Along the right side of a driverless truck, low down, runs a cover for cables that also holds an emergency stop button. 300 a year.

All in mm: x forward from the steering axis, y to the right of the centreline, z up from the floor.

- Mounting face: y 625, with M6 threads at x 60, 470 and 860, z 128. The chassis top is at z 250; from x 300 forward its upper edge is rounded to a radius of 12.
- Neighbours: the rear bumper ends at x -48 and the wheel guard begins at x 934. Its outer face is at y 710; stay inside it.
- Stop button on top, at x 748, y 659: collar 64 across, body 27 in diameter and 38 deep, two M3 screws 24 fore and aft. It is struck with about 100 N.
- Inside: up to three 7 mm leads.
- Nobody is meant to stand on it.

I fold the skirt from one 3 mm sheet of S235, with four faces along its 978 mm length. A low flange from z 106 to 160 lies on the chassis and takes the three screws in the open, where a driver reaches them. Above it the sheet steps out to y 695, rises, and folds back over the top to within 1 mm of the chassis, or about 4 mm where the chassis's edge is rounded.

That leaves a channel about 67 mm wide and 84 mm high. The leads and the button's 38 mm body fit with room to spare, and the 64 mm collar just fits within the 69 mm width of the top. Only 62 mm of that is flat, so the collar's rim reaches 3 mm over the outer bend, with a gap of up to 0.7 mm under it.

The top is held only by its outer bend. A 100 N blow acts 36 mm from there; spread over 60 mm of sheet it gives about 40 MPa. That suits a button but not a foot.

At 3 mm the sheet also holds the M3 threads without nuts. Each end leaves a 2 mm gap.

The model, in CadQuery:

```python
"""Right skirt. Here y points to the left, so the skirt lies at negative y."""

import cadquery as cq

CLEAR = {3: 3.4, 4: 4.5, 5: 5.5, 6: 6.6, 8: 9, 10: 11, 12: 13.5, 14: 16, 20: 22}

BASE_TOP = 250
RAIL_W = 50
LEG_Y = 455
LEG_BOX_W = 120
LEG_OUT = LEG_Y + RAIL_W + LEG_BOX_W
SKIRT_X, SKIRT_Y, SKIRT_Z, SKIRT_T = (-46, 932), 695, (106, 160), 3
SKIRT_SCREWS = [(60, 128), (470, 128), (860, 128)]
SKIRT_STOP = (748, -659)
COLLAR_HOLES = [(-24, 0), (24, 0)]
BEND_R = 4

wall = LEG_OUT + SKIRT_T
length = SKIRT_X[1] - SKIRT_X[0]
middle = (SKIRT_X[0] + SKIRT_X[1]) / 2

# The section of the sheet, with sharp bends
inner_bends = [
    (-wall, SKIRT_Z[1]),
    (-SKIRT_Y + SKIRT_T, SKIRT_Z[1] + SKIRT_T),
    (-SKIRT_Y + SKIRT_T, BASE_TOP - SKIRT_T),
]
outer_bends = [
    (-LEG_OUT, SKIRT_Z[1] + SKIRT_T),
    (-SKIRT_Y, SKIRT_Z[1]),
    (-SKIRT_Y, BASE_TOP),
]
section = [
    (-wall, SKIRT_Z[0]),
    inner_bends[0],
    outer_bends[1],
    outer_bends[2],
    (-LEG_OUT - 1, BASE_TOP),
    (-LEG_OUT - 1, BASE_TOP - SKIRT_T),
    inner_bends[2],
    inner_bends[1],
    outer_bends[0],
    (-LEG_OUT, SKIRT_Z[0]),
]
skirt = (
    cq.Workplane("YZ", origin=(SKIRT_X[0], 0, 0))
    .polyline(section)
    .close()
    .extrude(length)
)

# The inner radius is the same at every bend
for bends, radius in ((inner_bends, BEND_R), (outer_bends, BEND_R + SKIRT_T)):
    for y, z in bends:
        skirt = skirt.edges(cq.selectors.NearestToPointSelector((middle, y, z))).fillet(radius)

screws = cq.Workplane("XZ").pushPoints(SKIRT_SCREWS).circle(CLEAR[6] / 2).extrude(SKIRT_Y)

top = cq.Workplane("XY", origin=(*SKIRT_STOP, BASE_TOP - SKIRT_T))
stop = top.circle(28 / 2).extrude(SKIRT_T)
collar = top.pushPoints(COLLAR_HOLES).circle(3 / 2).extrude(SKIRT_T)

result = skirt.cut(screws).cut(stop).cut(collar)
```
